Fourteen arms on each carrier hold up the sheet covers over its tracks; at 40 carriers that makes 560 a year. Someone of 100 kg may stand on a cover, and the worst case is all of it on one arm's outer screw.

Measure outward from the hull's side, a vertical 8 mm steel plate. The cover is 3 mm sheet, flat from 2 to 294 mm out, with its underside 642 mm above ground. It is held by M8 screws from above at 265 mm. At the end arms a second screw sits at 24 mm. Once the cover is on, nobody can get a spanner underneath.

The moving track passes below, its top at 589 mm above ground. Expect mud and stones thrown up from it.

This is a short cantilever with threads in it, so a plain bar does the job. I saw 30 x 20 mm S355 flat bar to 285 mm and weld it on end to the hull's side, with its top at the cover's underside. The cover starts only 2 mm from that side, so a fillet weld along the bar's top edge would hold it up, and a square end would leave no room for any other. So the top edge of the bar's hull end has a 6 mm x 45° chamfer, which is filled with weld and ground flush; the other three edges get fillets.

The two M8 holes are tapped right through the 20 mm height, at 24 and 265 mm, so no nut is needed underneath. Every arm gets both holes, and one piece serves all places.

The weakest section is at the inner hole, where 22 mm of width is left. With 1 kN at the outer screw it sees 1,000 × 241 / 1,467 = 164 MPa, under half of the steel's yield. The outer screw sinks about 1.5 mm.

At 20 mm high the bar stays 33 mm above the track. Its end at 285 mm stops short of the cover's bend.

The part in CadQuery (millimetres):

```python
"""Fender bracket. Z runs outward from the hull's side, and Y up from the bar's mid-height.

Sizes named _U count from the carrier's centre plane; the hull's side is at HULL_U.
"""

import cadquery as cq

HULL_U = 350
BRACKET, BRACKET_L, FENDER_SCREW_U, FOOT_SCREW_U = (30, 20), 285, 615, 374
WELD_CHAMFER = 6  # filled with weld and ground flush, as the cover starts 2 mm from the hull's side

screw_holes = (
    cq.Workplane("XZ")
    .pushPoints([(0, u - HULL_U) for u in (FOOT_SCREW_U, FENDER_SCREW_U)])
    .circle(8 / 2)
    .extrude(BRACKET[1] / 2, both=True)
)

bracket = (
    cq.Workplane("XY")
    .box(*BRACKET, BRACKET_L, centered=(True, True, False))
    .faces("<Z").edges(">Y").chamfer(WELD_CHAMFER)  # top edge of the hull end
    .cut(screw_holes)
)

result = bracket
```
